- Needed: 120 a year, two on each folding propeller.
- Job: carries a coil spring beside the propeller's yoke, on the screw that a blade folds about, and stops the coil from sliding off.
- Datum: the yoke's side face, counted outward along the pivot.
- Screw: 3 mm shoulder, 25 mm long, with an M2.5 thread beyond. It passes through this part and then the 15 mm wide yoke. The nut must clamp the stack, not run up against the shoulder.
- Spring: 0.7 mm wire, between 0.6 and 6.3 mm from the face. Inside diameter 6.8 mm with the blade folded, 6.6 mm open; outside 8.2 mm.
- Motion: the pivot circles 27 mm from the shaft at up to 9,000 rpm.
- Outdoors, damp grass.

At 9,000 rpm everything on the pivot feels 24,000 m/s², so mass comes first. In 6061 aluminium the bush weighs about 0.6 g and pulls with 14 N; steel would triple that. It is round throughout, so it is turned, drilled and parted off in one chucking.

The length follows from the screw: 25 mm of shoulder less 15 mm of yoke leaves 10. I made it 10.5 mm, so that the nut clamps bush and yoke before it meets the shoulder. Only 0.1 mm over would be too little: shoulders are commonly sold up to 0.25 mm over length, and on such a screw the nut would stop with the stack still 0.15 mm loose. With the yoke, 10.5 mm gives 25.5 mm, which still clamps on a 25.25 mm shoulder if bush and yoke are each 0.1 mm short.

The bore is 3.1 mm, an easy fit on the screw. The body is 5.8 mm across. The coil tightens to 6.6 mm when the blade opens, which leaves 0.4 mm all round, so it never grips. At the outer end a flange 8.5 mm across and 0.8 mm thick stands wider than the coil and keeps it on. It also gives the screw's head a seat.

The part in FreeCAD (millimetres):

```python
"""Spring bush."""

import FreeCAD as App
import Part
from FreeCAD import Vector

PIVOT_HOLE = 3.1
YOKE_W = 15
PIVOT = (3, 25)
SPRING_BUSH, SPRING_FLANGE = (5.8, PIVOT[1] + 0.5 - YOKE_W), (8.5, 0.8)  # 0.5 over, so that the nut clamps even on a long shoulder


def turned(profile):
    """A piece about z, from its (radius, z) profile."""
    points = [Vector(r, 0, z) for r, z in profile]
    face = Part.Face(Part.makePolygon(points + points[:1]))
    return face.revolve(Vector(0, 0, 0), Vector(0, 0, 1), 360)


(d, length), (flange, thick) = SPRING_BUSH, SPRING_FLANGE

result = turned([(PIVOT_HOLE / 2, 0), (d / 2, 0), (d / 2, length - thick), (flange / 2, length - thick), (flange / 2, length), (PIVOT_HOLE / 2, length)])
Part.show(result)
```
